Shin and foot of a toy robot's right leg close round the wheel drive; you have the inner half. Heights are from the floor, y is forward of the knee's axis, depth is inward from the seam.

- Outer half: 4.8 mm bosses for 2.3 mm screws, 0.8 mm past the seam, at (40.8, 13), (−38.6, 11.6), (5.2, 47.5), (−23.4, 61), (−12.2, 83).
- Its pins: knee, 3 mm at (0, 91), fixed, to depth 13.95; link, 3 mm at (−11.2, 91), fixed, to 7.95; toe roller, 2 mm at (36.5, 5), loose, to 4.4. Lengths vary by ±0.5 mm.
- Thigh tongue to depth 8.2 and link to 2.8, both swinging 10° each way.
- Gearbox: 2.8 mm pegs at (−29, 22) and (18, 17), from shoulders at depth 12.6 to 15.1.
- Wheel: 20 mm, centred at (−15, 10), outer face at depth 17.9.

The sole must clear the floor by 2 mm. The foot may be pulled with 67 N. We build 100,000 a year.

Two long halves never shrink quite alike, and that settles how this one is located. It is an ABS moulding, shin and foot in one, with 1.6 mm walls and drawn inward.

The knee pin sets it to the outer half. The screw socket beside the knee is round; the other four are slots that point at the knee and give ±0.2 mm. The toe screw lies 88 mm from the pin, so that covers a difference in shrinkage of 0.2 %.

The three pin bores are blind and leave 0.7 mm of end room, more than the longest pin needs, so no pin can hold the seam open.

The fork's face is at depth 8.5, 0.3 mm off the tongue. A rib braces the link's boss, which stands close to the swinging link. Two posts seat the gearbox's shoulders and pegs.

The wheel's opening leaves 0.7 mm beside the wheel. The sole lies 2.3 mm above the floor, and bumpers round toe and heel stand 1 mm proud.

The model, in build123d:

```python
"""Right shin inner."""

import math
from bisect import bisect
from functools import cache
from itertools import accumulate
from build123d import *

WALL = 1.6
DRAFT = 1.5  # degrees, on skins
RIB_DRAFT = 0.6  # degrees, on bosses, ribs and bores
SHUT_DRAFT = 3  # degrees, on the edges of openings where cavity and core shut on each other
PLAY, PIN_PLAY = 0.2, 0.12  # of a moulded peg or journal and of a steel pin in its bore
PIN_ROOM = 0.7  # end room of an ISO 2338 pin between two blind bores, for the tolerance of its length
PRESS = 0.06  # the outer half's bores for the knee and link pins are smaller than the pins by half of this
CLEAR_D = 2.5
BOSS_D = 4.8
WELL_D, WELL_FLOOR, TUBE_D = 4.8, 1.6, 7.2
SPIGOT = 0.8  # a boss enters the other half so far
SLOT_RUN = 0.2  # a slotted socket lets its boss lie so far to either side
KNEE_Z = 91
LINK_Y = -11.2
LINK_HALF = 2.8
KNEE_D = 20
KNEE_HALF = 17.4
TONGUE_HALF = 8.2
PIN_D = 3
KNEE_PIN, LINK_PIN, ROLLER_PIN = (28, 14.05), (16, 8.05), (20, 15.6)  # length, and the floor of its bore in the outer shin
SHIN_ROWS = [(35.5, -26.5, 5.5, 16, 15.8), (38, -29.3, 7.2, 17.3, 17.3), (46, -31.5, 10, 18, 18.6), (55, -31, 11.7, 17.8, 18.6),
             (62, -28.8, 13, 17.2, 17.9),
             (69, -25, 14.4, 16.6, 17.3), (77.5, -18, 16.4, 15.9, 16.6), (84, -12.5, 18.2, 15.4, 16.1), (86, -10, 17.6, 14.6, 15.2)]
FOOT_ROWS = [(2.3, -43, 44.5, 21), (4.5, -44.5, 46.3, 22.7), (8, -45, 47, 23.2), (15, -44.3, 45.3, 22.7), (21, -43.2, 42.6, 21.6),
             (26, -41.7, 38.5, 19.4),
             (30, -39.6, 33, 15.6), (32.6, -36.5, 26.5, 10.6), (33.8, -32.5, 19, 5)]
ANKLE, ANKLE_D, ANKLE_HALF, ANKLE_FLARE, SKIRT_PROUD = (-20.5, 32.5), 18, 22.6, 5, 1  # the flare is in degrees
TOE_SKIRT = [(0.6, 2.7), (52, 2.7), (52, 18.4), (30, 21.2, 30), (8, 22, 11), (0.6, 8, 8)]
HEEL_SKIRT = [(-22, 2.7), (-22, 9, 6), (-28.5, 20.4, 8), (-50, 21), (-50, 2.7)]
KNEE_BOX, KNEE_BOX_HALF = [(-16.6, 94.4, 1.2), (-19.6, 86, 20), (-17.6, 72), (-3, 72), (-3, 94.4)], 12
KNEE_BOX_BEVEL = 1.2
INSTEP_ROWS = [(24, -30.4, 9.4, 10.8), (49, -30.4, 9.4, 10.8)]
SHIN_SCREWS = [(40.8, 13), (-38.6, 11.6), (5.2, 47.5), (-23.4, 61), (-12.2, 83)]
WHEEL_D = 20
WHEEL_W = 5.5
WHEEL_X = 12.4
AXLE_D = 2
AXLE = (-15, WHEEL_D / 2)
CASE_PEGS = [(-29, 22), (18, 17)]
CASE_SEAT = 12.6
ROLLER_Y, ROLLER_D, ROLLER_W = 36.5, 10, 10.6
OUT = Vector(1, 0, 0)
IN = Vector(-1, 0, 0)
UP = Vector(0, 0, 1)


def tan(degrees):
    return math.tan(math.radians(degrees))


def polar(radius, degrees, centre=(0, 0)):
    return centre[0] + radius * math.cos(math.radians(degrees)), centre[1] + radius * math.sin(math.radians(degrees))


def bearing(a, b):
    return math.degrees(math.atan2(b[1] - a[1], b[0] - a[0]))


def spot(side, at, h=0.0):
    """The point h over the place on the seam."""
    if side.Z:
        return Vector(*at, 0) + side * h
    return (Vector(at[0], 0, at[1]) if side.Y else Vector(0, *at)) + side * h


def rectangle(a0, a1, z0, z1, r=0):
    return [(a0, z0, r), (a1, z0, r), (a1, z1, r), (a0, z1, r)]


def outline(corners):
    """A closed wire through (point, corner radius)."""
    ends = []
    for (before, _), (p, r), (after, _) in zip(corners[-1:] + corners, corners, corners[1:] + corners[:1]):
        u, v = (before - p).normalized(), (after - p).normalized()
        half = math.radians(u.get_angle(v)) / 2
        ends.append((p + u * (r / math.tan(half)), p + (u + v).normalized() * (r / math.sin(half) - r),
                     p + v * (r / math.tan(half))) if r else (p, None, p))
    edges = []
    for (a, middle, b), following in zip(ends, ends[1:] + ends[:1]):
        edges += [Edge.make_three_point_arc(a, middle, b)] if middle is not None else []
        edges += [Edge.make_line(b, following[0])] if (b - following[0]).length > 1e-6 else []
    return Wire(edges)


def slab(side, corners, start, end, draft=RIB_DRAFT, grow=0.0, true_at=None):
    """A prism on (a, z, corner radius) that narrows from the height start to the height end. The outline, grown by grow, is true at start or at true_at."""
    plane = Plane(spot(side, (0, 0), start), z_dir=side * math.copysign(1, end - start))
    flat = [(Vector(*tuple(plane.to_local_coords(spot(side, c[:2], start)))[:2]), c[2] if len(c) > 2 else 0) for c in corners]
    if sum(p.cross(q).Z for (p, _), (q, _) in zip(flat, flat[1:] + flat[:1])) < 0:
        flat.reverse()
    grow += 0 if true_at is None else abs(true_at - start) * tan(draft)
    normals = [(q - p).normalized().cross(UP) for (p, _), (q, _) in zip(flat, flat[1:] + flat[:1])]
    flat = [(p + (m + n) * (grow / (1 + m.dot(n))), r and max(r + math.copysign(1, m.cross(n).Z) * grow, 0.4))
            for (p, r), m, n in zip(flat, normals[-1:] + normals, normals)]
    face, way = Face(outline(flat)), UP * abs(end - start)
    return (Solid.extrude_taper(face, way, draft) if draft else Solid.extrude(face, way)).moved(plane.location)


def rib(side, corners, top, root=32):
    """A rib that stands from the wall down to the height top, where its outline is true."""
    return slab(side, corners, root, top, true_at=top)


def opening(side, corners, end):
    """A notch that rises from the seam to the height end. It is true halfway up, and its edges lean for the mould's shut-off."""
    return slab(side, corners, -1, end, SHUT_DRAFT, true_at=end / 2)


def post(side, at, d, start, end, draft=RIB_DRAFT):
    """A round boss or hole of diameter d at the height start, which widens toward the height end."""
    plane = Plane(spot(side, at, start), x_dir=spot(side, polar(1, 73)), z_dir=side * math.copysign(1, end - start))
    length = abs(end - start)
    return Solid.make_cone(d / 2, d / 2 + length * tan(draft), length, plane) if draft else Solid.make_cylinder(d / 2, length, plane)


def turned(side, at, profile, toward=None):
    """A body of revolution about the place, from (radius, height, corner radius)."""
    way = toward or spot(side, polar(1, 73))
    face = Face(outline([(spot(side, at, p[1]) + way * p[0], p[2] if len(p) > 2 else 0) for p in profile]))
    return Solid.revolve(face, 360, Axis(spot(side, at), side))


def read(table, column, value):
    """The row of a rising table at that value."""
    k = min(max(bisect(table, value, key=lambda row: row[column]), 1), len(table) - 1)
    a, b = table[k - 1], table[k]
    return [p + (q - p) * (value - a[column]) / (b[column] - a[column]) for p, q in zip(a, b)]


def faired(rows, steps=40):
    """Many rows, on curves that pass through the given ones and never overshoot them."""
    spans = [math.hypot(b[0] - a[0], max(abs(q - p) for p, q in zip(a[1:], b[1:]))) for a, b in zip(rows, rows[1:])]
    rates = [[(q - p) / s for p, q in zip(a, b)] for a, b, s in zip(rows, rows[1:], spans)]
    slopes = [rates[0], *([2 * p * q / (p + q) if p * q > 0 else 0 for p, q in zip(a, b)] for a, b in zip(rates, rates[1:])), rates[-1]]
    return [[(1 + 2 * t) * (1 - t) ** 2 * a + t * (1 - t) ** 2 * s * p + t * t * (3 - 2 * t) * b + t * t * (t - 1) * s * q
             for a, b, p, q in zip(rows[k], rows[k + 1], slopes[k], slopes[k + 1])]
            for k, s in enumerate(spans) for t in (i / steps for i in range(steps))] + [list(rows[-1])]


def stations(table, count):
    """Rows at even steps along the table's outline."""
    run = accumulate((math.hypot(b[0] - a[0], max(abs(q - p) for p, q in zip(a[1:], b[1:]))) for a, b in zip(table, table[1:])), initial=0)
    table = [[s, *row] for s, row in zip(run, table)]
    return [read(table, 0, table[-1][0] * k / (count - 1))[1:] for k in range(count)]


def inset_rows(table, inset):
    """The rows (z, a0, a1, h) that lie inset inside the table's; a negative inset lies outside."""
    z0, z1, sign, out = table[0][0], table[-1][0], math.copysign(1, inset), []
    for row in table:
        z = z0 + inset + (row[0] - z0) * (z1 - z0 - 2 * inset) / (z1 - z0)
        near = [(read(table, 0, min(max(z + inset * math.sin(k / 10), z0), z1)), inset * math.cos(k / 10)) for k in range(-15, 16)]
        out.append([z, *(way * sign * min(sign * (way * r[i] - step) for r, step in near) for i, way in ((1, -1), (2, 1), (3, 1)))])
    return out


def quarter(rim, crest, fullness):
    """Control points (a, h) of a quarter section from the seam to the crest. Fullness 2 is an ellipse, 5 nearly square."""
    k = (8 * 2 ** (-1 / fullness) - 4) / 3
    corner = rim[0] + math.copysign(min((crest[1] - rim[1]) * tan(DRAFT), abs(crest[0] - rim[0]) / 3), crest[0] - rim[0])
    return [rim, (rim[0] + (corner - rim[0]) * k, rim[1] + (crest[1] - rim[1]) * k), (crest[0] + (corner - crest[0]) * k, crest[1]), crest]


def hull(side, rows, fullness, inset=0.0):
    """Half of a smooth body through rows (z, a0, a1, h), with drafted ends. An inset one is the room inside, and reaches past the seam."""
    table = faired(rows)
    table = inset_rows(table, inset) if inset else table
    low, high, base, wires = table[0][0], table[-1][0], -0.3 if inset > 0 else 0, []
    fullness = fullness if isinstance(fullness, tuple) else (fullness, fullness)
    for z, a0, a1, h in stations(table, max(2 * len(rows), 8)):
        lean = tan(DRAFT) * (low + high - 2 * z) / (high - low)
        crest = ((a0 + a1) / 2, h)
        sides = quarter((a0, base), crest, fullness[0]), quarter((a1, base), crest, fullness[1])[::-1]
        wires.append(Wire([Edge.make_bezier(*(spot(side, (a, z + lean * v), v) for a, v in points)) for points in sides]))
    skin = Shell.make_loft(wires)
    rails = [e for e in skin.edges() if all(abs((e @ t).dot(side) - base) < 1e-4 for t in (0, 0.5, 1))]
    chords = [Edge.make_line(w @ 0, w @ 1) for w in (wires[0], wires[-1])]
    caps = [Face(Wire([*w.edges(), chord])) for w, chord in zip((wires[0], wires[-1]), chords)]
    return Solid(Shell([*skin.faces(), *caps, Face(Wire([*rails, *chords]))])).fix()


def sided(rows, side):
    """Rows (z, rear, front, outward, inward) of an outer or inner half, as a hull takes them."""
    return [(*r[:3], r[3 if side == OUT else -1]) for r in rows]


def screw_tubes(side, places, reach, meet=0.0):
    """Inside the half that takes the screws' heads."""
    return [post(side, at, TUBE_D, meet, reach) for at in places]


def screw_wells(side, places, reach, meet=0.0, socket=SPIGOT):
    """The well for the head, the clearance hole, and the socket that centres the other half's boss."""
    floor = meet + socket + WELL_FLOOR
    seat = [((BOSS_D + PLAY) / 2, meet - 1), ((BOSS_D + PLAY) / 2, meet + socket),
            (CLEAR_D / 2, meet + socket)] if socket else [(CLEAR_D / 2, meet - 1)]
    return [turned(side, at, [(0, meet - 1), *seat, (CLEAR_D / 2, floor), (WELL_D / 2, floor), (WELL_D / 2 + (reach - floor) * tan(RIB_DRAFT), reach),
                              (0, reach)]) for at in places]


def slotted_well(side, at, reach, datum):
    """A screw's well whose socket and clearance hole are slots that point at the datum. They take up what two long halves shrink apart."""
    way = bearing(at, datum)
    slot = lambda r: [(*polar(across, way + 90, polar(along, way, at)), r) for along, across, _ in rectangle(-r - SLOT_RUN, r + SLOT_RUN, -r, r)]
    return [slab(side, slot((BOSS_D + PLAY) / 2), -1, SPIGOT, 0), slab(side, slot(CLEAR_D / 2), 0, SPIGOT + WELL_FLOOR + 1, 0),
            post(side, at, WELL_D, SPIGOT + WELL_FLOOR, reach)]


def screw_bosses(side, places, reach, tip=-SPIGOT):
    return [post(side, at, BOSS_D, tip, reach) for at in places]


def pin_bore(side, at, d, start, end):
    """A blind bore for a pin or peg: a lead-in, and a straight seat of 2.6 at most."""
    way, r = math.copysign(1, end - start), d / 2
    taper = [(r + 0.08, start + 0.3 * way), (r, end - 2.6 * way)] if abs(end - start) > 3 else [(r, start + 0.3 * way)]
    return turned(side, at, [(0, start - way), (r + 0.3, start - way), (r + 0.3, start), *taper, (r, end), (0, end)])


def boss_face(radius, height):
    """The profile of an ornamental end face: a rounded rim, a ring groove and a low dome."""
    return [(radius, height, 1.6), (0.58 * radius, height), (0.5 * radius, height - 0.8), (0.36 * radius, height - 0.8),
            (0.24 * radius, height - 0.1, 1.5), (0, height - 0.1)]


def one(*shapes):
    return shapes[0].fuse(*shapes[1:]).solid()


KNEE = (0, KNEE_Z)
LINK_FOOT = (LINK_Y, KNEE_Z)


@cache
def shin_hull(side, inset=0.0):
    return hull(side, sided(SHIN_ROWS, side), (2.7, 3.6), inset)


@cache
def foot_hull(side, inset=0.0):
    return hull(side, FOOT_ROWS, (5, 3.6), inset)


FORK = TONGUE_HALF + 0.3


@cache
def shin_form(side, inset=0.0):
    """Foot, ankle, shin, the box behind the knee and the knee's disc."""
    base = -0.3 if inset else 0
    column = hull(side, INSTEP_ROWS, 4, inset)
    edge = KNEE_BOX_HALF - KNEE_BOX_BEVEL - 0.6 * inset
    box = slab(side, KNEE_BOX, base, KNEE_BOX_HALF - inset, DRAFT, -inset)
    if inset:
        rounds = [post(side, ANKLE, ANKLE_D - 2 * inset - 0.2, ANKLE_HALF - inset - 0.7, base, ANKLE_FLARE),
                  post(side, KNEE, KNEE_D - 2 * inset - 0.2, KNEE_HALF - inset - 0.7, base, 0.8)]
    else:
        rounds = [turned(side, at, [(0, 0), (d / 2 + lean, 0), *boss_face(d / 2 - 0.1, h)])
                  for at, d, h, lean in ((ANKLE, ANKLE_D, ANKLE_HALF, ANKLE_HALF * tan(ANKLE_FLARE) - 0.2), (KNEE, KNEE_D, KNEE_HALF, 0.1))]
        box -= slab(side, rectangle(-24, -14, 70, 98), edge, edge + 3, 0) - slab(side, [*KNEE_BOX[:3], (-3, 60), (-3, 104)], edge - 0.5, edge + 2, 45, true_at=edge)
    return one(foot_hull(side, inset), column, shin_hull(side, inset), box, *rounds)


def skirts(side):
    """The raised bumpers round toe and heel."""
    return [foot_hull(side, -SKIRT_PROUD) & slab(side, corners, 0, 26, DRAFT) for corners in (TOE_SKIRT, HEEL_SKIRT)]


ROLLER = (ROLLER_Y, ROLLER_D / 2)


def shin_notches(side):
    """The fork for thigh and link, and the openings in the sole."""
    roller = [opening(side, rectangle(ROLLER_Y - 5.6, ROLLER_Y + 5.6, 0, 6), ROLLER_W + 0.4)] if side == OUT else []
    return [opening(side, rectangle(-8.3, 15.5, 80, 110), FORK), post(side, KNEE, KNEE_D + 0.4, FORK, -1, SHUT_DRAFT),
            opening(side, rectangle(-15.6, -7, 88, 100), LINK_HALF + 0.4),
            opening(side, rectangle(AXLE[0] - 9.5, AXLE[0] + 9.5, 0, 6), WHEEL_X + WHEEL_W + 0.7), *roller]


def shin_half(side):
    """What both halves share: the seats for gearbox, roller and pins."""
    roller_seat = ROLLER_W + 0.4 if side == OUT else 0
    pin = PIN_D - PRESS / 2 if side == OUT else PIN_D + PIN_PLAY / 2  # both pins are pressed to the floor of their bores in the outer half
    knee, link, roller = (floor if side == OUT else length + PIN_ROOM - floor for length, floor in (KNEE_PIN, LINK_PIN, ROLLER_PIN))
    with BuildPart() as part:
        add(shin_form(side))
        add(skirts(side))
        with BuildPart(mode=Mode.SUBTRACT):
            add(shin_form(side, WALL))
            add(screw_bosses(side, SHIN_SCREWS, 26) if side == OUT else screw_tubes(side, SHIN_SCREWS, 26), mode=Mode.SUBTRACT)
            add([*(post(side, at, 5.2, CASE_SEAT, 26) for at in CASE_PEGS), post(side, ROLLER, 4.4, roller_seat, 26)], mode=Mode.SUBTRACT)
        add(shin_notches(side), mode=Mode.SUBTRACT)
        add([post(side, KNEE, 6, FORK, KNEE_HALF - 1.5), post(side, LINK_FOOT, 5.6, LINK_HALF + 0.2, 11.2)])
        add(rib(side, rectangle(LINK_Y - 1.2, LINK_Y + 0.4, SHIN_SCREWS[-1][1] + 2, KNEE_Z - 2), LINK_HALF + 0.6, 11))  # braces the link's boss
        add([pin_bore(side, KNEE, pin, FORK, knee), pin_bore(side, LINK_FOOT, pin, LINK_HALF + 0.2, link),
             pin_bore(side, ROLLER, AXLE_D + PIN_PLAY, roller_seat, roller),
             *(pin_bore(side, at, 2.8 + PLAY, CASE_SEAT, CASE_SEAT + 2.8) for at in CASE_PEGS)], mode=Mode.SUBTRACT)
    return part.part


@cache
def make_right_shin_inner():
    with BuildPart() as part:
        add(shin_half(IN))
        # The knee pin sets the halves to each other; the sockets of the four screws far from it are slots
        add(screw_wells(IN, SHIN_SCREWS[-1:], 26), mode=Mode.SUBTRACT)
        for at in SHIN_SCREWS[:-1]:
            add(slotted_well(IN, at, 26, KNEE), mode=Mode.SUBTRACT)
        add(post(IN, (0, KNEE_Z - 7.3), 3.4, KNEE_HALF - 0.9, 20), mode=Mode.SUBTRACT)  # dimple in the knee disc
    return part.part


result = make_right_shin_inner()
```
